Behind the shoulder motor of a collaborative robot, the aluminium casting is open for assembly. Design the dome that closes it. People lean on it and wipe it; it bears no arm load.

Datum: centre of the joint's seam, z along the barrel's axis, x toward the casting's neck. The casting's rim lies in a plane that crosses z at 91 mm and rises by 23.5° toward 38° from x. The barrel is about 177 mm across. Your outside must continue the casting's skin surface, issued with its drawing, up to about 146 mm. Cables inside rise to about 135 mm near the axis.

Six M3 threads lie 7.5 mm inside the rim's edge, square to its plane, at 0, 50, 125, 180, 235 and 310° about the rim's middle, counted from the uphill direction. A 1 mm rubber gasket on the rim should be squeezed to 0.8 mm. We build 300 a year.

The outside is given, so the design lies in the wall and the screws. I mould the dome in PC-ABS: it is tough enough for knocks, and wells, bosses and feet come out of the mould with the shell. The wall is 2.5 mm, set inward from the skin, which keeps it clear of the cables.

Each screw sits in a well of 6.6 mm, which keeps its head below the skin where people touch the arm. Five wells have a floor 2.5 mm thick and take cap heads. At the uphill screw, at 0°, the skin rises from the rim at only about 39° and is 4 mm above the rim's plane at the head's outer edge; on such a floor a 3 mm cap head would reach 6.3 mm and stand out by over 2 mm. So that well's floor is 2 mm thick, and its screw is an M3 button head, 1.65 mm high. The top of its dome is at 0.8 + 2 + 1.65 = 4.45 mm, where the skin is already at about 5 mm, and the dome falls away toward the rim as the skin does. It stays about half a millimetre below the skin. Below each floor a round foot of 5.2 mm stands 0.8 mm proud and lands on the casting. The feet, not the fitter's hand, thus set the gasket's squeeze.

Wells widen outward by 1° a side and their bosses by 1.5°, so that both release from the mould. A straight land of 0.7 mm along the edge avoids a feathered rim at the slanted seam.

CAD program (FreeCAD, mm):

```python
"""Shoulder cover, drawn in the frame of the casting's slanted rim: the origin is where the rim's plane crosses the barrel's axis,
x points uphill in that plane, and z square to it, out of the casting."""

import math
import FreeCAD as App
import Part
from FreeCAD import Vector

SHOULDER_HEIGHT, SHOULDER_OFFSET = 371, 95
GAP = 1  # between two links
STOCK = 2  # on cast faces that are machined
CLEARANCE = {2: 2.4, 2.5: 2.9, 3: 3.4, 4: 4.5, 5: 5.5, 6: 6.6, 8: 9, 10: 11}

TWIST_D, TWIST_SEAM, TWIST_BAND = 181, 146, 163

SEAM_D, LEAN = 169, 62
NECK, NECK_D = (SHOULDER_OFFSET, 0), TWIST_D
FLOW, END = SHOULDER_HEIGHT - TWIST_BAND, SHOULDER_HEIGHT - TWIST_SEAM - GAP / 2
LIFT, RUN = (2, 31), (176, 185)
ROWS = [
    (47, 72, 4, -51, -75, 71, 86, 55), (65, 65, 5, -46, -53, 114, 88, 50), (83, 61, 1, -22, -16, 145, 83, 43),
    (100, 62, -10, 20, 20, 149, 76, 37), (111, 68, -32, 71, 53, 135, 77, 33), (122, 78, -58, 121, 75, 117, 83, 25),
    (147, 88, -78, 157, 87, 95, 86, 11)]

COVER_HEIGHT, COVER_TILT, COVER_TOWARD = 91, 23.5, 38
COVER_SCREWS = (0, 50, 125, 180, 235, 310)
COVER_WALL, COVER_LAND, COVER_SCREW, COVER_FLOOR, SCREW_INSET, WELL_D = 2.5, 0.7, 3, 2.5, 7.5, 6.6
GASKET = 0.8
COVER_FOOT = 5.2
UPHILL_FLOOR = 2  # of the well at 0 degrees, where the skin is low: it takes a button head, the others cap heads


def polar(r, angle, z=0.0):
    return Vector(r * math.cos(math.radians(angle)), r * math.sin(math.radians(angle)), z)


def round_bar(d, z0, z1, at):
    return Part.makeCylinder(d / 2, z1 - z0, at + Vector(0, 0, z0))


def steered(rows, t):
    """The cubic B-spline that the rows steer, at t from 0 to 1."""
    spans = len(rows) - 3
    knots = [0] * 3 + [k / spans for k in range(spans + 1)] + [1] * 3
    first = min(int(t * spans), spans - 1)
    near = [list(row) for row in rows[first:first + 4]]
    for level in (1, 2, 3):
        for k in range(3, level - 1, -1):
            share = (t - knots[first + k]) / (knots[first + k + 4 - level] - knots[first + k])
            near[k] = [a + share * (b - a) for a, b in zip(near[k - 1], near[k])]
    return near[3]


def seam_row(inside_z, outside_z):
    tip = polar(SEAM_D / 2, LEAN)
    return (tip.x, tip.y, inside_z, -tip.x, -tip.y, outside_z, SEAM_D / 2, LEAN)


def neck_row(inside_x, outside_x):
    (y, z), r = NECK, NECK_D / 2
    return (inside_x, y, z - r, outside_x, y, z + r, r, 0)


def oval(row, count=36):
    inside, outside = Vector(*row[:3]), Vector(*row[3:6])
    middle, across = (inside + outside) * 0.5, polar(row[6], row[7] + 90)
    return [middle + (inside - middle) * math.cos(math.tau * k / count) + across * math.sin(math.tau * k / count) for k in range(count)]


def skin(wall=0.0, past=STOCK, stations=40):
    """The link's outer body, or the body that lies a wall's thickness inside it. Both ends run on by past."""
    rows = [seam_row(0, 0), seam_row(*LIFT), *ROWS, neck_row(*RUN), neck_row(FLOW, FLOW)]
    straight = END + past - FLOW
    count = math.ceil(straight / 8)
    run_out = [FLOW + straight * (k + 1) / count for k in range(count)]
    rings = [oval(row) for row in (seam_row(-past, -past), *(steered(rows, k / stations) for k in range(stations + 1)),
                                   *(neck_row(x, x) for x in run_out))]
    grid = []
    for n, ring in enumerate(rings):
        before, after = rings[max(n - 1, 0)], rings[min(n + 1, len(rings) - 1)]
        inward = [(after[k] - before[k]).cross(ring[(k + 1) % len(ring)] - ring[k - 1]).normalize() for k in range(len(ring))]
        points = [point + way * wall for point, way in zip(ring, inward)]
        grid.append(points + points[:1])
    surface = Part.BSplineSurface()
    surface.approximate(Points=grid, DegMin=3, DegMax=3, Continuity=2, Tolerance=0.01, ParamType="ChordLength")
    side = surface.toShape()
    ends = [Part.Face(Part.Wire([edge])) for edge in side.Edges if len(edge.Vertexes) == 1]
    body = Part.makeCompound([side, *ends])
    body.sewShape()
    return Part.Solid(body.Shells[0])


def cover_plane():
    turn = App.Rotation(Vector(0, 0, 1), COVER_TOWARD) * App.Rotation(Vector(0, 1, 0), -COVER_TILT)
    return App.Placement(Vector(0, 0, COVER_HEIGHT), turn)


def top_part(shape, plane):
    """The piece of a solid that lies above a plane."""
    sheet = Part.makePlane(600, 600, Vector(-300, -300, 0)).transformed(plane.toMatrix())
    pieces, _ = shape.generalFuse([sheet])
    return max(pieces.Solids, key=lambda solid: plane.inverse().multVec(solid.CenterOfMass).z)


def level(z):
    return App.Placement(Vector(0, 0, z), App.Rotation())


def flat_face(shape):
    return [face for face in shape.Faces if isinstance(face.Surface, Part.Plane)][0]


def cover_outline(inset, angles):
    """Points that lie so far inside the cover's seam, in the seam's plane, at angles about its middle."""
    plane = cover_plane()
    face = flat_face(top_part(skin(), plane).transformed(plane.inverse().toMatrix()))
    middle, line = face.CenterOfMass, face.Wires[0].discretize(Number=721)[:720]
    found = []
    for angle in angles:
        k = max(range(len(line)), key=lambda n: (line[n] - middle).normalize().dot(polar(1, angle)))
        inward = Vector(0, 0, 1).cross(line[(k + 1) % len(line)] - line[k - 1]).normalize()
        spot = line[k] + inward * math.copysign(inset, inward.dot(middle - line[k]))
        found.append(Vector(round(spot.x, 2), round(spot.y, 2), 0))
    return found


def tapered(d, z0, z1, draft, at):
    """A round boss or well that widens upward from d."""
    return Part.makeCone(d / 2, d / 2 + (z1 - z0) * math.tan(math.radians(draft)), z1 - z0, at + Vector(0, 0, z0))


def make_shoulder_cover():
    """A moulded dome cut from the link's skin, in the frame of the casting's rim, with a sunk well for each screw."""
    local, spots = cover_plane().inverse().toMatrix(), cover_outline(SCREW_INSET, COVER_SCREWS)
    wells = [tapered(WELL_D, GASKET + (COVER_FLOOR if angle else UPHILL_FLOOR), 40, 1, spot) for spot, angle in zip(spots, COVER_SCREWS)]
    room = top_part(skin(COVER_WALL).transformed(local), level(-1))
    for spot in spots:
        room = room.cut(tapered(WELL_D + 3.4, -2, 40, 1.5, spot))

    part = top_part(skin().transformed(local), level(GASKET + COVER_LAND))
    land = flat_face(part).extrude(Vector(0, 0, -COVER_LAND))
    part = part.fuse(land).removeSplitter()
    part = part.cut(room)
    for well in wells:
        part = part.cut(well)
    for spot in spots:
        part = part.fuse(round_bar(COVER_FOOT, 0, GASKET, spot))
        part = part.cut(round_bar(CLEARANCE[COVER_SCREW], -1, 40, spot))
    return part.removeSplitter()


result = make_shoulder_cover()
Part.show(result)
```
